- Closes the underside of a pan-and-tilt camera's round base on a robot's deck, and carries two small boards.
- Datum: pan axis and deck surface; z up.
- The base's shell is 77 mm across inside at the deck. Two bosses at y = ±32 end at z = 2.5. Their 2.9 mm screws come up through the deck and hold the whole base.
- The pan motor hangs from above: a can of 28 mm diameter at x = -16.15, ending at z = 0.3. Its terminal block reaches down to z = 2.8.
- A magnetic home switch, 4 x 5 mm and 2.8 mm high, must stand with its foot at z = 20.2, at x = 13, y = -5.5. A gear turns above z = 24.3.
- A driver board, 18 x 22 mm, lies centred at x = 21, y = 10.
- Hot in the sun. 10 a year.

The floor is clamped between the deck and the base's bosses, so its thickness is their 2.5 mm and it needs no screws of its own. Two 3.4 mm holes let the base's screws through.

The disc is 76.4 mm across, which leaves 0.3 mm all round in the shell. The motor's can comes down to 0.3 mm above the deck, lower than the floor's top. A 29.5 mm hole therefore lets it through with 0.75 mm to spare.

The home switch needs a stand. A post of 4 x 5 mm, the switch's own size, rises to z = 20.2; the switch then ends at z = 23, 1.3 mm under the gear. The post stands 2 mm clear of the driver board, which is glued flat on the disc.

Printed flat with the post upward, it needs no supports. ASA keeps its shape in a sun-heated housing better than PLA.

The part in build123d (millimetres):

```python
"""Camera floor."""

from build123d import *

CLEAR = {2.5: 2.9, 3: 3.4, 4: 4.5, 5: 5.5}
BASE_OUTLINE = [(41, 0), (42, 9), (39.8, 24), (35.8, 37), (31, 48)]
WALL = 2.5
BASE_SCREW_Y = 32
MODULE = 1
PINION_TEETH = 15
WHEEL_TEETH = 33
MESH_PLAY = 0.15
PINION_X = -MODULE * (PINION_TEETH + WHEEL_TEETH) / 2 - MESH_PLAY
RUN = 0.3
STEPPER_OFFSET = 8
STEPPER_D = 28
HOME_R, HOME_Y, HOME_Z = 13, -5.5, 20.2
Z = Vector(0, 0, 1)
ON_BASE = (Align.CENTER, Align.CENTER, Align.MIN)


def on(origin, z=Z, x=None):
    return Location(Plane(origin=origin, z_dir=z, x_dir=x) if x is not None else Plane(origin=origin, z_dir=z))


def pin(at, along, d, length, mode=Mode.ADD):
    with Locations(on(at, along)):
        Cylinder(d / 2, length, align=ON_BASE, mode=mode)


def bore(at, along, d, depth):
    pin(at, along, d, depth, Mode.SUBTRACT)


def brick(x, y, z, mode=Mode.ADD):
    with Locations((sum(x) / 2, sum(y) / 2, sum(z) / 2)):
        Box(x[1] - x[0], y[1] - y[0], z[1] - z[0], mode=mode)


PAN_MOTOR_X = PINION_X + STEPPER_OFFSET

with BuildPart() as floor:
    Cylinder(BASE_OUTLINE[0][0] - WALL - RUN, WALL, align=ON_BASE)
    for s in (-1, 1):
        bore((0, s * BASE_SCREW_Y, 0), Z, CLEAR[3], WALL)
    bore((PAN_MOTOR_X, 0, 0), Z, STEPPER_D + 1.5, WALL)
    brick((HOME_R - 2, HOME_R + 2), (HOME_Y - 2.5, HOME_Y + 2.5), (0, HOME_Z))

result = floor.part
```
